A toy's gearbox is split lengthwise; this is the right half. Its gears should be visible. Datum: x forward and y up from the output shaft, z outward from the joint face (mm).

- Bearings: flanged eyelets, 3.9 × 3, flange 5.5 × 0.5. Flanges seat at z 4.1 for the output shaft (0, 0), which passes through, and at z 7 for a short 3 mm shaft (13.6, 0), which must stay shut in. Up to 10 N each.
- Gears: 22 across on the output shaft, inward of z 1; 20.4 across on the short shaft, inward of z 4.1.
- Motor: can 20.1 high, 15.1 wide, 25 long, axis on y 0, z 0, face at x 30.3, with a 6.15 × 1.6 nose and a pinion 5.2 across behind it. It slides in from the front and must stay centred without play; 2.5 mN m.
- Other half: 3 × 12 tapping screws at (−9.2, −10.7) and (26.2, ±8.2); 2.12 holes at (−9.6, 9.2) and (22.3, 9.3).
- Deck: seat y 11.5; 3 mm screw at x 6.5, z 12.5.
- A crank turns beyond z 14.7: first a hub 6 across, then from z 15.8 an arm that reaches up to 9.1 from the output shaft.
- 30,000 yearly.

Clear ABS shows the gears, and moulding puts both bearings and the motor seat in one piece. The mould opens at the joint face; one slide forms the deck seat and the ear's hole.

The side wall is 2 mm thick and the edges 1.4 mm, or about 1 mm in the sunk panels round the rear and lower windows. Each eyelet enters a close guide bore, then three crush ribs hold it until the case is shut. The output eyelet stands on a boss that reaches in to z 4.1. Behind the short shaft the bore shrinks to 2.2 mm, so the shaft can't leave.

Flats in the motor's seat press 0.04 mm into the can and centre it. A tongue, free over about 24 mm and 1.35 mm thick, hooks 0.7 mm over the motor's end. Bending it aside strains it by 1.5 × 1.35 × 0.7/24² = 0.25%, which ABS stands many times.

Screw heads sink to z 6, which leaves 6 mm of thread for the other half. Two 2 mm dowels align the halves. Gussets stiffen the ear.

CAD program (build123d, mm):

```python
"""Gear case right."""

import math
from build123d import *

DRAFT = 1.0
LEAST_DRAFT = 0.6
SHUT_OFF = 3.5  # where steel shuts on steel
TIGHT, RIBS, RIB_WIDE = 0.1, 3, 0.3  # crush ribs stand so far inside their peg's size by default; the eyelets' have their own value
LAND = 3.0  # an eyelet's ribs grip over half this length
SNUG = 0.04  # play of a metal peg in its socket, between the ribs
PINCH = 0.04  # the flats in the motor's seat press so far into the can
RUN = 0.2  # lengthwise play of the motor, up to the hook
END_PLAY = 0.1
LEAD_IN = 0.3
CLEAR_3 = 3.3
BOSS_D = 6.0
MODULE = 0.5
SPUR_TEETH = 12
WHEEL_TEETH = 42
SPUR_SHIFT = 0.3
WHEEL_SHIFT = -0.1
CROWN_X = MODULE * ((SPUR_TEETH + WHEEL_TEETH) / 2 + SPUR_SHIFT + WHEEL_SHIFT)
WHEEL_Y = -3.5
EYELET_D = 3.9
EYELET_LONG = 3.0
EYELET_FLANGE = 0.5
EYELET_TIGHT = 0.05  # short ribs keep an eyelet in until the case shuts it in
BUSHING_LONG = 2.4
SEAM_Y, CASE_Y, CASE_SIDE, CASE_WALL = -2.5, 11.5, 2.0, 1.4
CASE_REAR, CASE_FRONT, CASE_TOP, CASE_KEEL, CASE_CHIN = -12.0, 31.5, 11.5, -13.6, -11.3
CASE_STEP = (20.0, 23.0)  # the left half narrows to the motor's width here
KEEL_WINDOWS = [(-5, 4.5), (9, 18.5)]
BEARING_Y, BEARING_D = 13.5, 6.3
CASE_SCREWS = [(-9.2, -10.7), (26.2, -8.2), (26.2, 8.2)]
SCREW_SEAT = 6.0
CASE_DOWELS, DOWEL_D = [(-9.6, 9.2), (22.3, 9.3)], 2.0
BOSS_WEB = 2.0  # webs join the front bosses fully to the walls, from so far inside the screws
EAR_X, EAR_Y, EAR_R, EAR_THICK = 6.5, 15.0, 3.5, 2.0
SEAT_END, SEAT_WALL, MOTOR_PLAY = 42.0, 1.3, 0.1
SEAT_FACET = 22  # four flats in the seat, so many degrees off the seam, centre the motor without play
TONGUE_WIDE, HOOK = 12.0, 0.7
OUTPUT_SEAT = WHEEL_Y - 2 * END_PLAY - BUSHING_LONG - EYELET_FLANGE  # the right eyelet of the output shaft
MOTOR_X = 30.3
MOTOR_D = 20.1
MOTOR_FLAT = 15.1
MOTOR_LONG = 25.0
MOTOR_NOSE_D = 6.15


def polar(r, degrees, about=(0, 0)):
    return (about[0] + r * math.cos(math.radians(degrees)), about[1] + r * math.sin(math.radians(degrees)))


def bearing(a, b):
    return math.degrees(math.atan2(b[1] - a[1], b[0] - a[0]))


RIGHT, LEFT = -1, 1


def outline(*corners):
    """A sketch through corners (x, y), or (x, y, radius) where they are rounded."""
    with BuildSketch() as sketch:
        Polygon(*[c[:2] for c in corners], align=None)
        for x, y, radius in (c for c in corners if len(c) == 3):
            fillet(sketch.vertices().sort_by_distance((x, y, 0))[0], radius)
    return sketch.sketch


def wrapped(*circles):
    """A sketch wrapped anticlockwise round circles (x, y, radius); a negative radius is a hollow, 0 a corner."""
    ways = [bearing(a, b) - 90 - math.degrees(math.asin((b[2] - a[2]) / math.dist(a[:2], b[:2]))) for a, b in zip(circles, circles[1:] + circles[:1])]
    with BuildSketch() as sketch:
        with BuildLine():
            for k, (a, b) in enumerate(zip(circles, circles[1:] + circles[:1])):
                turn = (ways[k] - ways[k - 1]) % 360 - (360 if a[2] < 0 else 0)
                if a[2]:
                    ThreePointArc(*[polar(a[2], ways[k - 1] + turn * f, a) for f in (0, 0.5, 1)])
                Line(polar(a[2], ways[k], a), polar(b[2], ways[k], b))
        make_face()
    return sketch.sketch


def oblong(x0, x1, y0, y1):
    return outline((x0, y0), (x1, y0), (x1, y1), (x0, y1))


def prism(sketch, start, end, draft=0.0, plane=Plane.XY):
    """A sketch carried from start to end along the plane's normal, narrowing by the draft."""
    with BuildPart() as part:
        with BuildSketch(plane.offset(start)):
            add(sketch)
        extrude(amount=end - start, taper=draft)
    return part.part


def stub(at, d, start, end, draft=0.0, mode=Mode.ADD, lead=0.0, plane=Plane.XY):
    """Adds a round boss, or cuts a hole: d across at start, narrowing by the draft, with a lead-in at its end."""
    long = abs(end - start)
    r = d / 2 - long * math.tan(math.radians(draft))
    tip = [(r, long - lead), (r - lead, long)] if lead else [(r, long)]
    with BuildPart() as part:
        with BuildSketch(Plane.XZ):
            Polygon((0, 0), (d / 2, 0), *tip, (0, long), align=None)
        revolve(axis=Axis.Z)
    add(Plane(plane.from_local_coords((*at, start)), z_dir=plane.z_dir * (end - start)).location * part.part, mode=mode)


def hole(at, d, start, end, draft=0.0, plane=Plane.XY):
    stub(at, d, start, end, draft, Mode.SUBTRACT, plane=plane)


def mouth(at, d, face, way):
    """Cuts the lead-in of a hole that goes up (way 1) or down from that face."""
    hole(at, d + 2 * LEAD_IN, face, face + way * LEAD_IN, 45)


def ribbed(d, play=RUN, tight=TIGHT):
    """The section of a socket whose crush ribs grip a peg d across."""
    with BuildSketch() as sketch:
        Circle((d + play) / 2)
        with PolarLocations(d / 2, RIBS, 30):
            Rectangle(1, RIB_WIDE, mode=Mode.SUBTRACT)
        Circle((d - tight) / 2)
    return sketch.sketch


def socket(at, d, face, ribs, floor, tight=TIGHT):
    """Cuts a socket for a metal peg d across: a lead-in at the face, a close guide, and crush ribs from there to the floor."""
    mouth(at, d + SNUG, face, math.copysign(1, floor - face))
    hole(at, d + SNUG, face, ribs)
    add(Pos(*at) * prism(ribbed(d, SNUG, tight), ribs, floor), mode=Mode.SUBTRACT)


MOTOR_SIDE = MOTOR_FLAT / 2 + MOTOR_PLAY
NARROW = CASE_Y + SEAM_Y  # depth of the right half, and of the left beside the motor


def case_depth(s):
    return CASE_Y - s * SEAM_Y


def case_body(s, inset, floor):
    """A half's outside, or with inset and floor the room inside it."""
    depth, front = case_depth(s), MOTOR_X - CASE_WALL if inset else CASE_FRONT
    shape = outline((CASE_REAR + inset, CASE_KEEL + inset, 2.8 - inset), (CASE_STEP[0], CASE_CHIN + inset), (front, CASE_CHIN + inset), (front, CASE_TOP + 1 - 1.8 * inset), (CASE_REAR + inset, CASE_TOP + 1 - 1.8 * inset))
    with BuildPart() as part:
        extrude(shape, depth - floor, taper=LEAST_DRAFT)
        if s == LEFT:
            x0, x1 = (x - inset for x in CASE_STEP)
            extrude(Plane.XZ * outline((x0, depth - floor), (x1, NARROW - floor), (SEAT_END, NARROW - floor), (SEAT_END, depth + 1), (x0, depth + 1)), 20, both=True, mode=Mode.SUBTRACT)
    return part.part


def motor_section(grown=0.0):
    with BuildSketch() as sketch:
        Circle(MOTOR_D / 2 + grown)
        Rectangle(MOTOR_FLAT + 2 * grown, 2 * MOTOR_D, mode=Mode.INTERSECT)
    return sketch.sketch


ALONG_MOTOR = Plane((0, 0, 0), x_dir=(0, 0, -1), z_dir=(1, 0, 0))


def motor_room():
    """The motor's room in a half, with the hole for its nose."""
    with BuildSketch() as seat:
        add(motor_section(MOTOR_PLAY))
        for way in (-1, 1):
            Rectangle(2 * MOTOR_D, MOTOR_D - 2 * PINCH, rotation=way * SEAT_FACET, mode=Mode.INTERSECT)
    with BuildPart() as part:
        add(prism(seat.sketch, MOTOR_X - 1, MOTOR_X + MOTOR_LONG + END_PLAY, plane=ALONG_MOTOR))
        add(prism(oblong(MOTOR_X - 0.08, MOTOR_X + MOTOR_LONG + 0.18, -20, 20), 0, MOTOR_SIDE + 1, LEAST_DRAFT), mode=Mode.INTERSECT)
        stub((0, 0), MOTOR_NOSE_D + MOTOR_PLAY, MOTOR_X - 2 * CASE_WALL, MOTOR_X + 1, plane=ALONG_MOTOR)
    return part.part


def case_windows(s):
    """Notches in the walls, open to the seam: behind, below and toward the deck."""
    rear, below, above = (3.2, 3.0, 5.5) if s == RIGHT else (10.0, 9.5, 6.0)
    notches = [(-14.5, -8.5, -7.2, 7.2, rear), (*KEEL_WINDOWS[0], -15, -9, below), (*KEEL_WINDOWS[1], -15, -9, below + 2 * (s == RIGHT)), (-6.5, 19.5 if s == RIGHT else 6.5, 8.5, 13.5, above)]
    return [prism(oblong(*n[:4]), 0, n[4], SHUT_OFF) for n in notches]


def rear_panel(s):
    """The sunk panel round the rear window."""
    top = case_depth(s) - CASE_SIDE
    with BuildPart() as part:
        add(prism(oblong(CASE_REAR - 3, 0, -8.2, 8.2), 0, top, SHUT_OFF))
        add(prism(oblong(CASE_REAR - 6, CASE_REAR + 0.5, -12, 12), 0, top, LEAST_DRAFT), mode=Mode.INTERSECT)
    return part.part


def keel_panels():
    """The right half's sunk panels round the two windows below."""
    top = NARROW - CASE_SIDE
    skin = prism(outline((CASE_REAR, -20), (CASE_STEP[0], -20), (CASE_STEP[0], CASE_CHIN + 0.4), (CASE_REAR, CASE_KEEL + 0.4)), 0, top, LEAST_DRAFT)
    return [prism(oblong(x0 - 0.9, x1 + 0.9, -17, -9), 0, top, SHUT_OFF) & skin for x0, x1 in KEEL_WINDOWS]


def eyelet_seat(s, x):
    """Where an eyelet's flange bears; on the right, the output shaft's stands on a boss."""
    return SEAM_Y - OUTPUT_SEAT if (s, x) == (RIGHT, 0) else case_depth(s) - CASE_SIDE


def boss_webs():
    """They fill the corners behind the two front screw bosses, and the nook between the upper one and its dowel's boss."""
    (x, y), dowel, wall = CASE_SCREWS[2], CASE_DOWELS[1], CASE_WALL / 2
    front, inner = MOTOR_X - wall, y - BOSS_WEB
    upper = outline(dowel, (x, inner), (front, inner), (front, CASE_TOP - wall), (dowel[0], CASE_TOP - wall))
    return [prism(web, NARROW - CASE_SIDE + 1, 0, LEAST_DRAFT) for web in (upper, oblong(x, front, CASE_CHIN + wall, -inner))]


def case_half(s):
    """What both halves have: walls, motor seat, bearings, screw bosses and the ear."""
    depth = case_depth(s)
    floor, ear, bearing_face = depth - CASE_SIDE, EAR_Y - s * SEAM_Y, BEARING_Y - s * SEAM_Y
    with BuildPart() as part:
        add(case_body(s, 0, 0))
        with BuildPart(mode=Mode.ADD):
            add(prism(motor_section(MOTOR_PLAY + SEAT_WALL), CASE_FRONT - 1, SEAT_END, plane=ALONG_MOTOR))
            add(prism(oblong(0, SEAT_END, -20, 20), 0, 5.2 if s == RIGHT else NARROW, DRAFT), mode=Mode.INTERSECT)
        add(case_body(s, CASE_WALL, CASE_SIDE), mode=Mode.SUBTRACT)
        for at in CASE_SCREWS + CASE_DOWELS:
            top = floor if at[0] < 0 else NARROW - CASE_SIDE
            with BuildPart(mode=Mode.ADD):
                stub(at, 5.4 if at in CASE_SCREWS else 4.0, top + 1, 0, LEAST_DRAFT)
                if s == RIGHT and at in CASE_SCREWS:
                    stub(at, 8.6, top + 1, SCREW_SEAT - 1.5, LEAST_DRAFT)
                add(case_body(s, 0, 0), mode=Mode.INTERSECT)
        add(boss_webs())
        for x in (0, CROWN_X):
            seat = eyelet_seat(s, x)
            stub((x, 0), BEARING_D, depth, bearing_face)
            if s == RIGHT and x:
                stub((x, 0), 9.5, depth, depth + 0.6)
            if seat < floor:
                stub((x, 0), BOSS_D + 0.1, floor, seat, DRAFT)
            socket((x, 0), EYELET_D, seat, seat + EYELET_LONG - LAND / 2, seat + EYELET_LONG + END_PLAY, EYELET_TIGHT)
            hole((x, 0), 2.2 if x else 3.7, seat, bearing_face, LEAST_DRAFT)  # the short shaft is shut in
        # Ear and its gussets
        lug = wrapped((EAR_X - 7, depth - 1, 0), (EAR_X + 7, depth - 1, 0), (EAR_X, ear, EAR_R))
        add(prism(lug, -CASE_TOP, EAR_THICK - CASE_TOP, plane=Plane.XZ))
        gusset = outline((CASE_TOP - 1, depth - 0.5), (CASE_TOP - 1, depth + 3), (CASE_TOP - EAR_THICK, depth + 3), (5, depth - 0.5))
        for way in (-1, 1):
            extrude(Plane.YZ.offset(EAR_X + way * 3.7) * gusset, 0.55, both=True)
        hole((EAR_X, ear), CLEAR_3, -CASE_TOP, EAR_THICK - CASE_TOP, plane=Plane.XZ)
        add(motor_room(), mode=Mode.SUBTRACT)
        add([*case_windows(s), rear_panel(s)], mode=Mode.SUBTRACT)
        split(bisect_by=Plane.XZ.offset(-CASE_TOP))
    return part.part


def motor_tongue():
    """The long tongue whose hook holds the motor in."""
    end = MOTOR_X + MOTOR_LONG + RUN
    barb = MOTOR_FLAT / 2 - HOOK  # the hook is shallow, so that the tongue rides over the motor
    shape = outline((MOTOR_X, MOTOR_SIDE), (end, MOTOR_SIDE), (end, barb), (end + 0.6, barb), (end + 2.2, MOTOR_SIDE + 0.3), (end + 2.2, NARROW), (MOTOR_X, NARROW))
    half = TONGUE_WIDE / 2
    with BuildPart() as part:
        add(prism(shape, -half, half, plane=Plane.XZ))
        extrude(outline((MOTOR_X, -half), (end + 2.2, -half, 1.5), (end + 2.2, half, 1.5), (MOTOR_X, half)), NARROW, mode=Mode.INTERSECT)
    return part.part


with BuildPart() as part:
    add(case_half(RIGHT))
    add(motor_tongue())
    add(keel_panels(), mode=Mode.SUBTRACT)
    for x, y in CASE_SCREWS:
        with BuildSketch(Plane.XY.offset(SCREW_SEAT)):
            with Locations((x, y)):
                Circle(3.1)
                with Locations((0, math.copysign(3, y))):
                    Rectangle(6.2, 6)
                if x < 0:
                    with Locations((-3, -1.45)):
                        Rectangle(6, 9.1)
        extrude(amount=NARROW - SCREW_SEAT, mode=Mode.SUBTRACT)
        hole((x, y), CLEAR_3 + 0.1, 0, NARROW, LEAST_DRAFT)
    for at in CASE_DOWELS:
        stub(at, DOWEL_D, 0, -2.4, lead=LEAD_IN)
        hole(at, DOWEL_D + 0.2, NARROW, 1.5, DRAFT)  # cored out

result = part.part
```
